The shaft of a gripper's motor links, in line, a gearhead, a magnet ring, a brake and an encoder magnet. Zero is the joint of motor and gearhead, z toward the robot:

- gearhead's sun: 4 mm D-bore, flat 1.52 mm off the axis, z −9.5 to −3;
- bearings 6 × 13 × 5 at z −1 to 4 and 14 to 19;
- magnet ring: 18 mm bore, 10 mm long, z 5.5 to 15.5. The rear bearing's 17 mm boss enters it from z 14;
- brake hub: 6.04 mm bore, flat 2.52 mm off the axis, z 21.5 to 26;
- encoder magnet, 6 mm across, its near face at z 29, in a sleeve of 6.04 mm bore from z 26.

The encoder reads the magnet's field, which the shaft must not disturb. Torque reaches 0.22 N m and speed 3,360 rpm. The ring must run true within a 0.4 mm air gap. Yearly number: 500.

Ordinary steel would draw the encoder magnet's field into the shaft, so this is 303 stainless, which is practically non-magnetic and turns well. It is one piece, 38 mm long, turned from both ends, with the bearing journals ground.

The magnet ring is bonded to a drum 17.96 mm in diameter, with 0.04 mm for the adhesive. A 21 mm collar sets its place. The drum is only 8 mm long: it ends 0.5 mm before the rear bearing, and the ring reaches on over the bearing's boss, which saves length.

Short 8 mm shoulders on both sides touch only the bearings' inner rings. The journals are 6.004 mm for a light press fit, and the rear one runs on at the same size through brake and sleeve to the encoder magnet.

Two milled flats carry the torque: one 1.5 mm off the axis on the 4 mm end for the sun, the other 2.5 mm off it for the brake. Neither needs a key in so thin a shaft.

CAD program (CadQuery, mm):

```python
"""Rotor shaft. One flat drives the gearhead's sun, the other the brake's hub.

Origin on the end that drives the sun, 9 mm before the joint of motor and gearhead; z points toward the robot.
Names in _Z count from the gripper's front face, 48 mm before that joint.
"""

import cadquery as cq

LEAD_IN = 0.5
SMALL_LEAD_IN = 0.3
SPIGOT_PLAY = 0.04
MOTOR_BEARING = (6, 13, 5)
MOTOR_JOURNAL_D = MOTOR_BEARING[0] + 0.004
BODY_T = 24
GEARHEAD_L = 24
MOTOR_PILOT_H = 2
SUN_FROM, SUN_BORE, SUN_FLAT, SUN_BORE_DEPTH = 14, 4, 1.5, 6.5
MOTOR_Z = BODY_T + GEARHEAD_L
MOTOR_L = 20.5
MOTOR_LIP_T = 1
STATOR_FROM = 5.5
ROTOR_BORE = 18
COLLAR_D = 21
COLLAR_T = 1
ABUTMENT_D = 8
DRUM_D = ROTOR_BORE - SPIGOT_PLAY
SHIELD_Z = MOTOR_Z + MOTOR_L
SHIELD_BOSS_H = 6.5
BRAKE_Z = SHIELD_Z
BRAKE_FLAT = 2.5
BRAKE_HUB_FROM = 1
BRAKE_HUB_L = 4.5
MAGNET_T = 2.5
HOLDER_L = 5.5
SHAFT_FROM_Z = BODY_T + SUN_FROM + 1
FRONT_MOTOR_BEARING_Z = MOTOR_Z - MOTOR_PILOT_H + MOTOR_LIP_T
ROTOR_Z = MOTOR_Z + STATOR_FROM
REAR_MOTOR_BEARING_Z = SHIELD_Z - SHIELD_BOSS_H
HOLDER_Z = BRAKE_Z + BRAKE_HUB_FROM + BRAKE_HUB_L
SHAFT_TO_Z = HOLDER_Z + HOLDER_L - MAGNET_T


def shaft_outline():
    """(radius, height) along the rotor shaft, from the end that drives the sun."""
    sun, journal, drum, c = (SUN_BORE - SPIGOT_PLAY) / 2, MOTOR_JOURNAL_D / 2, DRUM_D / 2, SMALL_LEAD_IN
    step, abutment = FRONT_MOTOR_BEARING_Z - 1, FRONT_MOTOR_BEARING_Z + MOTOR_BEARING[2]
    drum_to = REAR_MOTOR_BEARING_Z - 0.5
    stations = [(sun - c, SHAFT_FROM_Z), (sun, SHAFT_FROM_Z + c), (sun, step), (journal - c, step), (journal, step + c), (journal, abutment), (ABUTMENT_D / 2, abutment),
                (ABUTMENT_D / 2, ROTOR_Z - COLLAR_T), (COLLAR_D / 2, ROTOR_Z - COLLAR_T), (COLLAR_D / 2, ROTOR_Z), (drum, ROTOR_Z), (drum, drum_to - LEAD_IN),
                (drum - LEAD_IN, drum_to), (ABUTMENT_D / 2, drum_to), (ABUTMENT_D / 2, REAR_MOTOR_BEARING_Z), (journal, REAR_MOTOR_BEARING_Z),
                (journal, SHAFT_TO_Z - c), (journal - c, SHAFT_TO_Z)]
    return [(r, z - SHAFT_FROM_Z) for r, z in stations]


SHAFT_L = SHAFT_TO_Z - SHAFT_FROM_Z
SUN_FLAT_L, BRAKE_FLAT_L = SUN_BORE_DEPTH, SHAFT_TO_Z - BRAKE_Z - BRAKE_HUB_FROM

sun_flat = (
    cq.Workplane("XY", origin=(0, SUN_FLAT, 0))
    .box(ABUTMENT_D, 2, SUN_FLAT_L, centered=(True, False, False))
)
brake_flat = (
    cq.Workplane("XY", origin=(0, BRAKE_FLAT, SHAFT_L - BRAKE_FLAT_L))
    .box(ABUTMENT_D, 2, BRAKE_FLAT_L, centered=(True, False, False))
)

shaft = (
    cq.Workplane("XZ")
    .polyline([(0, 0), *shaft_outline(), (0, SHAFT_L)])
    .close()
    .revolve(360, (0, 0, 0), (0, 1, 0))
    .cut(sun_flat)
    .cut(brake_flat)
)

result = shaft
```
